The lifting block of a plate washer's needle head joins a rail carriage, a lead nut and the head's arm. 300 a year. Datum: the vertical screw's axis at the block's mid-height; x right, y back, mm.

- Behind: a miniature rail carriage, face at y 18, 27 wide, M3 threads at x ±10, z ±7.5. It alone guides the block.
- In front: the arm's flat root, back face at y −15, 30 high, with two 3 mm dowels at x ±11 that stand out 5. The arm's screws run through to the rail carriage.
- Below: a nut with a 22 flange and a spigot 10.2 × 10. Two M3 screws in it, at y ±8, point up 36.5.
- The nut pushes up only, with 185 N if it jams at the top. It must be able to sink 30 away from the block, yet never turn (0.2 N m).
- Screw and rail may stand 0.4 off their places.
- The screw is 8 in diameter.

Three neighbours must stand square to each other, so the block is milled from 6061 bar in few set-ups and anodised. It measures 33 × 35 × 36 mm.

It just rests on the nut's flange. The two long screws slide in the block and stop the nut turning; 0.2 N m is 12.5 N on each. With the block 36 mm high they fill it, and after the nut has sunk 30 mm, 6.5 mm is still engaged.

Rail and nut must not fight. The spigot has a seat of 11.2 mm and the screws have holes of 4 mm, so the nut floats 0.5 mm every way, more than the 0.4 mm of misplacement. The lead screw passes in a 9 mm bore.

The rail carriage sits in a recess 1 mm deep and 27.3 mm wide. It is held against one shoulder while its screws are tightened, which sets it straight. The arm has a 30.3 mm recess, and two reamed holes for its dowels fix its place.

The part in FreeCAD (millimetres):

```python
"""Carrier. It rests on the lead nut by its weight, and keeps the nut from turning by two pins that slide in it."""

import FreeCAD as App
import Part
from FreeCAD import Vector

DOWN = Vector(0, 0, -1)
FORE = Vector(0, -1, 0)


def seats(way, *points):
    """A hole pattern on a mating face; way points to the screws' heads."""
    return [App.Placement(Vector(*p), App.Rotation(Vector(0, 0, 1), way)) for p in points]


def pair(half, middle=0):
    return (middle - half, middle + half)


LEAD_IN = 0.4
DOWEL = (3, 10)
DOWEL_SLIP = 3.02
LEFT = -165
GAP = 0.3
BAY_X = LEFT / 2
HEAD_AT = Vector(BAY_X, 55, 131)
MANIFOLD_D = 14
ARM_ROOT = (-15, 24, 30)
ARM_DOWEL_X = 11
LIFT_Y = 84
GROOVE = 1
UPRIGHT_Y = 30
RUNNER = (27, 13, 34.7)
RUNNER_HOLES = (20, 15)
CARRIER_W, CARRIER_H = 33, 36
SCREW_D = 8
NUT_D = 10.2
NUT_L = 10
NUT_PCD = 16
CARRIER_HOLE = 3.5
NUT_PLAY = 1  # round the nut's spigot and its pins, so that the rail alone guides the carrier
ARM_SEAT = ARM_ROOT[2] + GAP
RUNNER_SEAT = (-RUNNER[0] / 2, RUNNER[0] / 2 + GAP)  # the rail's carriage is held against the left shoulder while its screws are tightened; the right one stands clear
NUT_BORE, NUT_BORE_L, NUT_PIN_BORE, SCREW_BORE = NUT_D + NUT_PLAY, NUT_L + 2, 3 + NUT_PLAY, SCREW_D + NUT_PLAY
ARM_Y = HEAD_AT.y + MANIFOLD_D - LIFT_Y  # the arm's back, from the screw
RAIL_Y = UPRIGHT_Y + GROOVE
RUNNER_Y = RAIL_Y - RUNNER[1]
RUNNER_SEATS = seats(FORE, *[(x, RUNNER_Y, z) for x in pair(RUNNER_HOLES[0] / 2) for z in pair(RUNNER_HOLES[1] / 2)])
NUT_SEATS = seats(DOWN, *[(0, y, -CARRIER_H / 2) for y in pair(NUT_PCD / 2)])
ARM_DOWELS = seats(FORE, *[(x, ARM_Y, 0) for x in pair(ARM_DOWEL_X)])


def span(x, y, z):
    """A box between two limits each way."""
    return Part.makeBox(x[1] - x[0], y[1] - y[0], z[1] - z[0], Vector(x[0], y[0], z[0]))


def turned(*outline):
    """A body turned about z from its outline of (diameter, z)."""
    points = [Vector(d / 2, 0, z) for d, z in outline]
    section = Part.Face(Part.makePolygon(points + points[:1]))
    return section.revolve(Vector(0, 0, 0), Vector(0, 0, 1), 360)


def slot(length, width, z, height):
    """An upright slot along y; length is between the centres of its ends."""
    r, h = width / 2, length / 2
    a, b, c, d = Vector(r, -h, z), Vector(r, h, z), Vector(-r, h, z), Vector(-r, -h, z)
    outline = Part.Wire([
        Part.LineSegment(a, b).toShape(),
        Part.Arc(b, Vector(0, h + r, z), c).toShape(),
        Part.LineSegment(c, d).toShape(),
        Part.Arc(d, Vector(0, -h - r, z), a).toShape(),
    ])
    return Part.Face(outline).extrude(Vector(0, 0, height))


def hole(d, top=CARRIER_H):
    """A drill that goes down from top and out of the far side."""
    return Part.makeCylinder(d / 2, 2 * CARRIER_H, Vector(0, 0, top), DOWN)


def dowel_hole(d, depth):
    """A blind reamed hole, with room under the pin and a lead-in."""
    return turned((0, 0), (d + LEAD_IN, 0), (d, -LEAD_IN / 2), (d, -depth - 1), (0, -depth - 1 - 0.3 * d))


def placed(shape, places):
    return [shape.transformed(p.toMatrix()) for p in places]


carrier = span(pair(CARRIER_W / 2), (ARM_Y - GROOVE, RUNNER_Y + GROOVE), pair(CARRIER_H / 2))
carrier = carrier.cut(span(RUNNER_SEAT, (RUNNER_Y, RUNNER_Y + GROOVE), pair(CARRIER_H / 2)))
carrier = carrier.cut(span(pair(CARRIER_W / 2), (ARM_Y - GROOVE, ARM_Y), pair(ARM_SEAT / 2)))
carrier = carrier.cut(hole(SCREW_BORE))
nut_bore = turned((0, 0), (NUT_BORE + 2 * LEAD_IN, 0), (NUT_BORE, -LEAD_IN), (NUT_BORE, -NUT_BORE_L), (0, -NUT_BORE_L))
carrier = carrier.cut(placed(nut_bore, seats(DOWN, (0, 0, -CARRIER_H / 2))))
# the pins' holes are open to the nut's seat
carrier = carrier.cut(slot(NUT_PCD, NUT_PIN_BORE, -CARRIER_H / 2, NUT_BORE_L)).removeSplitter()
carrier = carrier.cut(placed(hole(NUT_PIN_BORE, -NUT_BORE_L), NUT_SEATS))
carrier = carrier.cut(placed(hole(CARRIER_HOLE), RUNNER_SEATS))
carrier = carrier.cut(placed(dowel_hole(DOWEL_SLIP, DOWEL[1] / 2), ARM_DOWELS))

result = carrier
Part.show(result)
```
